A site robot carries its scanner and control head on a folding mast at the front of the deck. This is the fixed part, below the hinge. Heights are from its foot.

- Stands with its back against the deck's front member. Two angle brackets hold it from the left and right with an M8 screw each, 18 mm up.
- The hinge axis lies at 371 mm. The hinge's lower half measures 32 mm from its base to the axis and 52 mm in all, with a 40 × 40 mm base, and is held by one central M8 screw that enters 18.5 mm.
- The scanner's bracket is held to the front face by M8 screws at 62 and 94 mm, a cable plug by an M4 screw at 36 mm.
- A 5 mm cable runs down each side and must be protected.
- A plastic cap with a 6.9 mm peg closes the foot.
- Worst load: 200 N downward, 54 mm ahead of the mast's middle.
- Rain and dust; 30 a year.

Three faces take screws and two need a sheltered cable way. A 40 × 40 slotted section with slot nuts does all of it without machining. Its slots take the 5 mm cables below the surface.

The length follows from the hinge: 371 - 32 = 339 mm. The core is tapped M8 at the top only, 20 mm deep for 18.5 mm of screw. At the foot it stays plain at 6.8 mm, and the cap's peg presses into it.

Strength doesn't decide anything. The blow gives 200 × 0.054 = 10.8 Nm; shared by two 4 mm skins 36 mm apart, of about 100 mm² each, that is 3 MPa. The section is 6063-T6 stock, cut with a saw and tapped.

The part in CadQuery (millimetres):

```python
"""Lower mast."""

import cadquery as cq

CORE = {2.5: 2.05, 3: 2.5, 4: 3.3, 5: 4.2, 6: 5, 8: 6.8, 10: 8.5}
GRID, SECTION_R, SECTION_WALL = 40, 3, 2
HALF = GRID / 2
SLOT_MOUTH, SLOT_LIP, SLOT_WIDE, SLOT_DEEP, SLOT_WEB = 8.2, 4, 20, 12.5, 1.7
END_TAP = 20
MAST_FOOT = 360
PIVOT_Z = 731
FORK_H = 32
LOWER_MAST_L = PIVOT_Z - FORK_H - MAST_FOOT


def t_slot_member(length):
    """A sawn length of 40 x 40 section along z."""
    floor, lip, edge = HALF - SLOT_DEEP, HALF - SLOT_LIP, SLOT_WIDE / 2
    side = [(SLOT_MOUTH / 2, HALF + 1), (SLOT_MOUTH / 2, lip), (edge, lip), (edge, edge + SLOT_WEB), (floor - SLOT_WEB, floor)]
    slot = cq.Workplane("XY").polyline([(-u, v) for u, v in side] + side[::-1]).close().extrude(length)
    void = HALF - edge - 2 * SECTION_WALL
    pitch = GRID - 2 * SECTION_WALL - void

    body = (
        cq.Workplane("XY")
        .rect(GRID, GRID)
        .extrude(length)
        .edges("|Z")
        .fillet(SECTION_R)
    )
    for turn in (0, 90, 180, 270):
        body = body.cut(slot.rotate((0, 0, 0), (0, 0, 1), turn))
    voids = cq.Workplane("XY").rarray(pitch, pitch, 2, 2).rect(void, void).extrude(length)
    core = cq.Workplane("XY").circle(CORE[8] / 2).extrude(length)
    return body.cut(voids).cut(core)


def make_lower_mast():
    thread = cq.Workplane("XY", origin=(0, 0, LOWER_MAST_L)).circle(8 / 2).extrude(-END_TAP)
    return t_slot_member(LOWER_MAST_L).cut(thread)


result = make_lower_mast()
```
